Across the front of a robot's 14 kg battery runs a removable steel bar, 3 mm thick, that keeps the battery from sliding out. Each end of the bar needs a support on the chassis wing, a 4 mm steel plate that can be tapped. Take the bar's inner face as the datum: its M4 screw hole is 18 mm above the wing, and the screw is driven from the front. The two supports share 140 N pushing the bar forward. Behind the datum the wing is free, except for a screw head 10 mm across, centred 40.25 mm back and 12.25 mm to the outer side. A technician undoes the bar often, so the thread must last. Make 300 a year for an indoor, sometimes damp, place.

An angle does this: an upright leg against the bar and a foot running back along the wing. I laser cut it from 4 mm mild steel, bend it once and zinc plate it. The 4 mm gives the bar's M4 screw nearly six turns of thread in steel, with no loose nut to drop.

The strip is 14 mm wide, with a leg 26 mm high and a foot 36 mm long. With 70 N at 18 mm, the lever to the foot's mid-plane is 16 mm, so the bend sees 70 × 16 / 37.3 = 30 MPa.

Two M4 clearance holes in the foot, 15 and 28 mm back, keep it from swivelling on the wing. The first is far enough from the bend for its screw head to lie flat. The foot's corner passes the neighbouring screw head with 1.8 mm to spare.

The part in FreeCAD (millimetres):

```python
"""Gate bracket."""

import math
import FreeCAD as App
import Part
from FreeCAD import Vector

CHASSIS_T = 4
WING_Z = 130
BRACKET_T = 4
GATE_Z = 152
GATE_BRACKET_SCREWS = (15, 28)
CLEAR = {3: 3.4, 4: 4.5, 5: 5.5, 6: 6.6, 8: 9}
WING_TOP = WING_Z + CHASSIS_T

rise = GATE_Z - WING_TOP
length, height = GATE_BRACKET_SCREWS[1] + 8, rise + 8
r = BRACKET_T  # inner radius of the bend
c = r + BRACKET_T  # outer radius, and the bend's centre in y and z


def point(y, z):
    return Vector(-7, y, z)


def bend(radius):
    """The quarter arc from the upright to the foot."""
    m = c - radius * math.sqrt(0.5)
    return Part.Arc(point(c - radius, c), point(m, m), point(c, c - radius)).toShape()


foot = Part.makePolygon([point(c, 0), point(length, 0), point(length, BRACKET_T), point(c, BRACKET_T)])
upright = Part.makePolygon([point(BRACKET_T, c), point(BRACKET_T, height), point(0, height), point(0, c)])
section = Part.Wire([bend(c)] + foot.Edges + [bend(r)] + upright.Edges)
bracket = Part.Face(section).extrude(Vector(14, 0, 0))

holes = [Part.makeCylinder(CLEAR[4] / 2, BRACKET_T, Vector(0, y, 0)) for y in GATE_BRACKET_SCREWS]
holes.append(Part.makeCylinder(4 / 2, BRACKET_T, Vector(0, 0, rise), Vector(0, 1, 0)))
for hole in holes:
    bracket = bracket.cut(hole)

result = bracket
Part.show(result)
```
